The lower end of a jug's plastic handle needs something to be screwed to. The jug's wall is 0.6 mm stainless steel with a vacuum behind it, so no hole may be made in it.

Measure from the wall's skin, 60 mm above the table. There the skin curves round the jug at 63.9 mm radius. The handle's hollow foot bears on your part 5.0 mm out from the skin. The hollow leaves 18.4 mm across the jug and 9.6 mm up and down.

An M3 screw comes in along the normal and ends 3.5 mm behind the bearing face. It goes into a bought weld nut, 7.5 mm across flats and 3 mm high, with a 4.4 mm pilot. At worst the foot pulls with the full jug's weight, 18 N, and the brief for the jug asks for a factor of 3. Wash water gets in. We need 200,000 a year.

With no hole allowed, the part is a small bridge with two feet welded to the skin and the nut hidden under its crown. It is 304 strip, 0.8 mm thick and 9 mm wide, pierced, bent and cut off in a progressive die.

The crown's outer face stands 5 mm out. That leaves 4.2 mm below it for the 3 mm nut, and the screw's tip stays 1.5 mm off the skin. A 4.5 mm hole centres the nut's pilot. The crown is 11 mm across outside, so the nut lies on its flat part, clear of the bends, when two of its flats face the legs: 7.5 mm on 7.8 mm. Its corners are over 8 mm apart, so they must point up and down the jug when it is welded.

The feet splay by 7 degrees, because the skin has turned by that much 7.5 mm from the middle; they touch there and can be laser welded. Pulled with 18 N, each foot bends under 9 N × 2.4 mm on 0.96 mm³: 23 MPa, far inside the factor of 3.

The part in CadQuery (millimetres):

```python
"""Handle bracket. Its origin is on the wall's skin, under the middle of the crown: x runs across the jug, y up it, z straight out."""

from math import asin, cos, degrees, radians, sin, tan
import cadquery as cq

BODY_R = 65
BELL_R, BELL_Z = 400, 30  # the flank's long arc, and the height at which it starts
DRAFT = 1
FOOT_Z = 60
BRACKET_SHEET, BRACKET_W, BRACKET_L, BRACKET_CROWN, BRACKET_RISE = 0.8, 9, 17.6, 11, 5
WELD_X, BRACKET_SPLAY = 7.5, 7  # its feet are bent to touch the shell's curve here
NUT_HOLE_D = 4.5
FOOT_LEAN = degrees(asin((FOOT_Z - BELL_Z) / BELL_R))
FOOT_X = BODY_R - BELL_R * (1 - cos(radians(FOOT_LEAN)))


def lean(height, angle=DRAFT):
    return height * tan(radians(angle))


def bracket_side():
    """One half of the bracket's section, as rows of (x, z, corner radius): out along the top, back underneath."""
    leg, tip = BRACKET_CROWN / 2, BRACKET_L / 2
    foot = BRACKET_SHEET - WELD_X ** 2 / (2 * FOOT_X)
    tip_z = foot - lean(tip - WELD_X, BRACKET_SPLAY)
    splay = radians(BRACKET_SPLAY)
    inner_leg = leg - BRACKET_SHEET
    inner_bend = foot + lean(WELD_X - inner_leg, BRACKET_SPLAY) - BRACKET_SHEET / cos(splay)
    return [
        (leg, BRACKET_RISE, 2 * BRACKET_SHEET),
        (leg, foot + lean(WELD_X - leg, BRACKET_SPLAY), BRACKET_SHEET),
        (tip, tip_z, 0),
        (tip - BRACKET_SHEET * sin(splay), tip_z - BRACKET_SHEET * cos(splay), 0),
        (inner_leg, inner_bend, 2 * BRACKET_SHEET),
        (inner_leg, BRACKET_RISE - BRACKET_SHEET, BRACKET_SHEET),
    ]


side = bracket_side()
rows = side + [(-x, z, r) for x, z, r in side[::-1]]

part = (
    cq.Workplane("XZ")
    .polyline([(x, z) for x, z, r in rows])
    .close()
    .extrude(BRACKET_W / 2, both=True)
)

# the bends of the sheet
for x, z, r in rows:
    if r:
        part = part.edges(cq.selectors.NearestToPointSelector((x, 0, z))).fillet(r)

result = part.faces(">Z").workplane(origin=(0, 0, 0)).hole(NUT_HOLE_D)
```
